A frameless steering motor needs a housing between its reducer and its electronics cap. Quantity: 400 a year.

Heights are from the reducer flange's top face.

- Below: that flange has a 60.4 mm bore, 2 deep, and M2 threads on a 64 circle at 45°, 135° and so on.
- Stator: 60 across, from 4.5 to 14.5, bonded in. Its windings are 56.4 across, from 0 to 19. At 180° a lug 3.1 wide reaches radius 31, from 16.5 to 19; it sets the angle of three contact pins.
- Above: the cap seats at 22.5, with a 68 mm bore and a skirt 70 across that ends at 21.1. A 2.5 mm dowel at radius 32, 0°, must guide it before the pins enter their sockets. The pins' tips stand at 26; the sockets' mouths, funnels 2.4 wide for 1.4 mm pins, are at 22 when the cap is home. Its four long M2 screws pass down to the threads below.

The motor gives 0.5 N m and sheds its heat here.

The rotor runs in the reducer's bearings, so this housing must centre the stator on the reducer. I turn it from 6061 tube, which also carries the windings' heat away.

A 60.36 mm pilot, 1.5 long, enters the flange below. The stator drops in from above into a 60.05 bore, which leaves a thin gap for adhesive, and rests on a ledge 0.9 mm wide. Below that ledge the bore is 58.2, clear of the windings.

A notch 3.2 wide takes the lug, so the pins can only stand at the right angle. A pressed dowel, 6 mm proud, then takes the cap 2 mm before the pins reach their sockets. The top spigot, 67.96, joins only for the last 1.4 mm, so until then the fitter keeps the cap flush with the housing by hand, and the sockets' funnels take up the rest.

Outside it is 70 mm, flush with the cap. The wall of about 5 mm just holds the 2.2 mm screw holes, with 0.9 between hole and stator bore. They are 22.5 long, so they are drilled from both ends.

The part in CadQuery (millimetres):

```python
"""Motor housing. The reducer flange's top face, from which the brief counts heights, is at z = 28 (STEP_TOP)."""

import math
import cadquery as cq

CLEAR = {2: 2.2, 2.5: 2.9, 3: 3.4, 4: 4.5, 5: 5.5, 6: 6.6, 8: 9}
DOWEL_FIT = 0.02


def circle(diameter, count, start=0):
    return [(diameter / 2 * math.cos(a), diameter / 2 * math.sin(a)) for a in (math.radians(start + k * 360 / count) for k in range(count))]


BODY_D = 70
STEP_TOP = 28
PILOT_D, PILOT_H, NECK_D, NECK_H, HOUSING_TOP = 60.4, 1.5, 68, 2.5, 49
STATOR_D = 60
STACK_Z = 32.5
COIL_ROOM = 58.2
LUG_W = 3.1
LUG_NOTCH = 32
LUG_FLOOR = 44
SPIGOT_D, CAP_SEAT, CAP_DOWEL, CAP_DOWEL_AT, CAP_DOWEL_IN = 68, 50.5, (2.5, 10), [(32, 0)], 4  # the dowel guides the cap before the pins enter, the spigot only after
CAP_SCREWS = circle(64, 4, 45)


def ream(body, places, d, depth):
    """A blind dowel hole, with the end of its pilot."""
    return body.pushPoints(places).hole(d, depth).pushPoints(places).hole(round(d - 0.2, 1), depth + 0.6)


def profile(steps):
    """The (radius, z) corners of a turned section given as (diameter, z) or (diameter, z, chamfer)."""
    corners, out = [cq.Vector(s[0] / 2, s[1]) for s in steps], []
    for k, (step, p) in enumerate(zip(steps, corners)):
        ends = [p + (corners[j % len(steps)] - p).normalized() * step[2] for j in (k - 1, k + 1)] if len(step) > 2 else [p]
        out += [(q.x, q.y) for q in ends]
    return out


HOUSING = [(COIL_ROOM, STEP_TOP - PILOT_H), (PILOT_D - 0.04, STEP_TOP - PILOT_H, 0.3), (PILOT_D - 0.04, STEP_TOP), (NECK_D, STEP_TOP), (NECK_D, STEP_TOP + NECK_H),
           (BODY_D, STEP_TOP + NECK_H, 0.3), (BODY_D, HOUSING_TOP, 0.4), (SPIGOT_D - 0.04, HOUSING_TOP), (SPIGOT_D - 0.04, CAP_SEAT, 0.3), (STATOR_D + 0.05, CAP_SEAT, 0.3),
           (STATOR_D + 0.05, STACK_Z), (COIL_ROOM, STACK_Z)]


def lug_notch():
    return (
        cq.Workplane("XY", origin=(-LUG_NOTCH, 0, LUG_FLOOR))
        .box(7, LUG_W + 0.1, CAP_SEAT - LUG_FLOOR, centered=(False, True, False))
        .edges("|Z")
        .fillet(1.3)
    )


housing = (
    cq.Workplane("XZ")
    .polyline(profile(HOUSING))
    .close()
    .revolve(360, (0, 0, 0), (0, 1, 0))
    .copyWorkplane(cq.Workplane("XY", origin=(0, 0, CAP_SEAT)))
    .pushPoints(CAP_SCREWS)
    .hole(CLEAR[2], CAP_SEAT - STEP_TOP)
)
housing = ream(housing, CAP_DOWEL_AT, CAP_DOWEL[0] - DOWEL_FIT, CAP_DOWEL_IN)
housing = housing.cut(lug_notch())

result = housing
```
